A 5.8 GHz video antenna has to stand clear of the metal nose cage on the left of a small drone, and survive when the craft rolls over. This part carries it and covers the cage's side, letting air through to a warm video unit.

Sizes from the rotor centre on the ground, x to the left, y to the tail, z up, mm:
- cage wall at x 9.6 at z 24, leaning in to 9.4 at z 37; an arched opening in it, from y −48 to −28 and up to z 31, bares the video unit's side; one lug, tapped M1.6, at (11.1, −29.5), top at z 36.2
- main plate's top at z 26, behind y −25.5, with a cage lug 4 high on it at (12.3, −22)
- antenna: cap 3 across and 14 long, then a 2.4 sleeve, 24.5 overall; its lead goes to a socket at (7.3, −44.5, 22)

Lean the antenna outward and back, 35 to 50° from upright; a second one leans the other way. It must push in by hand and stay. We build 20,000 craft a year with one of these each.

Whatever sticks out here gets hit, so it should fold and spring back. I injection mould it in TPU.

The body is a scoop with 1.1 mm walls, open at the front, underneath and toward the cage, so air can reach the video unit. One 1.8 mm hole in its top, at z 37.3, takes the screw into the lug.

The antenna tube leans 43° outward and back. It is about 7 mm outside with a 4.6 mm bore, and stands 28.5 mm long. Near its end the bore closes to a 2.8 mm seat with a 2.6 mm ring in front. The 3 mm cap pushes through the ring, and the soft wall grips it without glue. The sleeve hangs free in the bore, and its lead runs on down into the scoop, where it has room to turn forward.

The first need sets the tube's length. The sleeve is the lower half of the dipole, and in a tube of 18.5 mm its last 7.3 mm lies in the scoop, 0.3 mm from the metal lug and 2 mm from the cage wall, which detunes and shades it. With 10 mm more, the whole antenna stands outside the scoop, 3 mm from the nearest metal. Its lower end is then 2.7 mm up the tube (28.5 − 1.3 at the closed tip − 24.5), where a finger can't reach, so it is pushed home by hand with a forked stick that straddles the lead. The antenna has to be ordered with a lead 10 mm longer than the short tube needs.

An oval opening, 9.2 × 4.8 mm, goes through both sides of the tube, which leaves less plastic beside the radiator. The scoop's outer edges have 1.5 mm radii.

CAD program (build123d, mm):

```python
"""Left fairing."""

from math import cos, radians, sin
from build123d import *

M16_CLEAR = 1.8
PLATE_TOP = 26
FAIRING_SCREW = (11.1, -29.5)
FAIRING_WALL, FAIRING_IN, FAIRING_OUT, FAIRING_TOP, FAIRING_BLEND = 1.1, 9.6, 17, 37.3, 1.5
TUBE_AT, TUBE_LEAN, TUBE_HEADING, TUBE_L, TUBE_R, TUBE_BORE = (15.3, -29.5, 34.5), 43, 50.5, 28.5, 3.5, 4.6  # holds the whole antenna outside the scoop
TUBE_SLOT_AT, TUBE_SLOT_L, TUBE_SLOT_W = 19, 9.2, 4.8
ANTENNA_SEAT = 2.8
ANTENNA_RING = 2.6


def outline(points, radius=0):
    with BuildSketch(mode=Mode.PRIVATE) as sketch:
        area = sum(a[0] * b[1] - a[1] * b[0] for a, b in zip(points, [*points[1:], points[0]]))
        Polygon(*(points if area > 0 else points[::-1]), align=None)
        if radius:
            fillet(sketch.vertices(), radius)
    return sketch.sketch


def across(points, x0, x1, radius=0):
    """A side profile (y, z), run from x0 to x1."""
    return Solid.extrude(Plane.YZ.offset(x0) * outline(points, radius).face(), (x1 - x0, 0, 0))


def turned(points):
    """A profile (r, z), revolved about Z."""
    return Solid.revolve(Plane.XZ * outline(points).face(), 360, Axis.Z)


DOWN = (Align.CENTER, Align.CENTER, Align.MAX)


def tube_plane(side):
    """Z along the antenna tube, X through its slot."""
    lean, heading = radians(TUBE_LEAN), radians(TUBE_HEADING)
    return Plane((side * TUBE_AT[0], *TUBE_AT[1:]), x_dir=(side * cos(lean) * cos(heading), cos(lean) * sin(heading), -sin(lean)),
                 z_dir=(side * sin(lean) * cos(heading), sin(lean) * sin(heading), cos(lean)))


def fairing_hull(inset):
    """The scoop beside the cage, run out past its open sides."""
    views = [(Plane.XZ, [(0, FAIRING_TOP), (13.4, FAIRING_TOP), (FAIRING_OUT, 32.7), (FAIRING_OUT, 10), (0, 10)]),
             (Plane.XY, [(0, -60), (FAIRING_OUT, -60), (FAIRING_OUT, -28), (15.2, -17.5), (0, -17.5)]),
             (Plane.YZ, [(-60, 10), (-60, FAIRING_TOP + 2), (-27, FAIRING_TOP + 2), (-16, 32), (-16, 10)])]
    with BuildPart(mode=Mode.PRIVATE) as hull:
        for k, (plane, points) in enumerate(views):
            with BuildSketch(plane):
                add(outline(points))
                if inset:
                    offset(amount=-inset, kind=Kind.INTERSECTION)
            extrude(amount=70, both=True, mode=Mode.INTERSECT if k else Mode.ADD)
    return hull.part


def tube_slot():
    with BuildPart(mode=Mode.PRIVATE) as slot:
        with BuildSketch(Plane.YZ):
            with Locations((0, TUBE_SLOT_AT)):
                Ellipse(TUBE_SLOT_W / 2, TUBE_SLOT_L / 2)
        extrude(amount=TUBE_R + 1, both=True)
    return slot.part


TUBE_ROOM = [(0, -6), (TUBE_BORE / 2 + 0.1, -6), (TUBE_BORE / 2 - 0.1, 23.5), (ANTENNA_RING / 2, 24.7), (ANTENNA_RING / 2, 25.2),
             (ANTENNA_SEAT / 2, 25.5), (ANTENNA_SEAT / 2, TUBE_L - 1.3), (0, TUBE_L - 1.3)]
side = 1
pierced = True

tube = tube_plane(1)
with BuildPart() as part:
    add(fairing_hull(0))
    fillet([e for e in part.edges() if e.center().X > FAIRING_OUT - 4 and e.center().Z > 11 and -59 < e.center().Y < -18], FAIRING_BLEND)
    add(tube * turned([(0, -6), (TUBE_R + 0.1, -6), (TUBE_R - 0.15, 24.5), (2.6, 26.8), (1.4, TUBE_L), (0, TUBE_L)]))
    add(fairing_hull(FAIRING_WALL), mode=Mode.SUBTRACT)
    add(tube * turned(TUBE_ROOM), mode=Mode.SUBTRACT)
    add(across([(-40.5, 60), (-40.5, 32.7), (-46, 24.3), (-33.5, 24.3), (-31, PLATE_TOP + 0.2), (0, PLATE_TOP + 0.2), (0, 60)], FAIRING_IN, 40), mode=Mode.INTERSECT)
    if pierced:
        add(tube * tube_slot(), mode=Mode.SUBTRACT)
        with Locations((*FAIRING_SCREW, FAIRING_TOP)):
            Cylinder(M16_CLEAR / 2, FAIRING_WALL, align=DOWN, mode=Mode.SUBTRACT)
    if side < 0:
        mirror(about=Plane.YZ, mode=Mode.REPLACE)

result = part.part
```
